A mower's track sprocket overhangs its 8 mm chassis plate, and the track's pull bends the plate. Design the upright brace. Two stand on each plate, 64 mm fore and aft of the sprocket's axis.

Datum: x outward from the plate's outer face, z from the ground. The plate's lower edge is at z = 96 and the sprocket's axis at z = 330. The peak pull is 2.7 kN, mostly downward, at x = 95, shared by two braces. The track frame's flat side stands at x = 41, up to z = 131 at least.

A horizontal 6 mm web spans the same gap with its underside at z = 123. It is slotted 6.4 mm wide from x = 0 to 20.6, where the brace passes. Four gearbox bolts with 17 mm washers sit at the corners of an upright 88 mm square round the axis. The track runs round the axis at 88 mm radius. 600 a year.

The brace works edgewise, so a flat 6 mm plate in S355, laser-cut, is enough. It stands on the chassis plate from z = 96 to 350 and fills the 41 mm gap to the track frame at its foot. Above z = 190 it tapers to 15 mm, since the moment enters between the upper and lower gearbox bolts.

The pull makes 2.7 kN × 95 mm = 257 N m, or 128 N m per rib. At the lower bolts, z = 286, the rib is 25 mm wide. Alone, without the plate's help, it would see about 200 MPa, against a yield of 355.

A 6.4 mm slot, open at the outer edge and 20.6 mm deep, interlocks with the web's own slot. The two pieces locate each other before welding. The slot leaves a neck of 20.4 mm, which alone would see about 310 MPa, so 4 mm fillets on both faces of the rib, above and below the web, must bridge it. At 64 mm from the axis, the rib's face clears the bolt washers by 8 mm.

The part in build123d (millimetres):

```python
"""Tower rib. Braces a chassis plate against the track's pull on the overhung sprocket.

Drawn lying flat: x is outward from the plate's outer face, y is the height above the ground, and z runs through the thickness from its middle.
"""

import math
from build123d import *

TRACK_X = 555
CHANNEL_INSIDE = 100
CHANNEL_T = 4
CHANNEL_TOP = 160
CHEEK = CHANNEL_INSIDE / 2 + CHANNEL_T
PLATE_X = 452
PLATE_T = 8
PLATE_LOW = 96
STUB_L = TRACK_X - CHEEK - PLATE_X - PLATE_T
RIB_T = 6
RIB_TOP = 350
RIB_TIP = 15
FRAME_WEB_Z = 126
HALF_LAP = RIB_T + 0.4


def polygon(corners):
    """A face through the corners; (x, y, r) is a rounded one."""
    face = Face(Wire.make_polygon([c[:2] for c in corners]))
    for x, y, *radius in corners:
        if radius:
            face = face.fillet_2d(radius[0], [min(face.vertices(), key=lambda v: math.hypot(v.X - x, v.Y - y))])
    return face if face.normal_at().Z > 0 else -face


with BuildPart() as rib:
    with BuildSketch():
        add(polygon([(0, PLATE_LOW), (STUB_L, PLATE_LOW), (STUB_L, CHANNEL_TOP + 30, 30), (RIB_TIP, RIB_TOP, 10), (0, RIB_TOP)]))
        with Locations((STUB_L, FRAME_WEB_Z - RIB_T / 2)):
            Rectangle(STUB_L + 0.2, HALF_LAP, align=(Align.CENTER, Align.MIN), mode=Mode.SUBTRACT)  # the web lies on its lower flank
    extrude(amount=RIB_T / 2, both=True)

result = rib.part
```
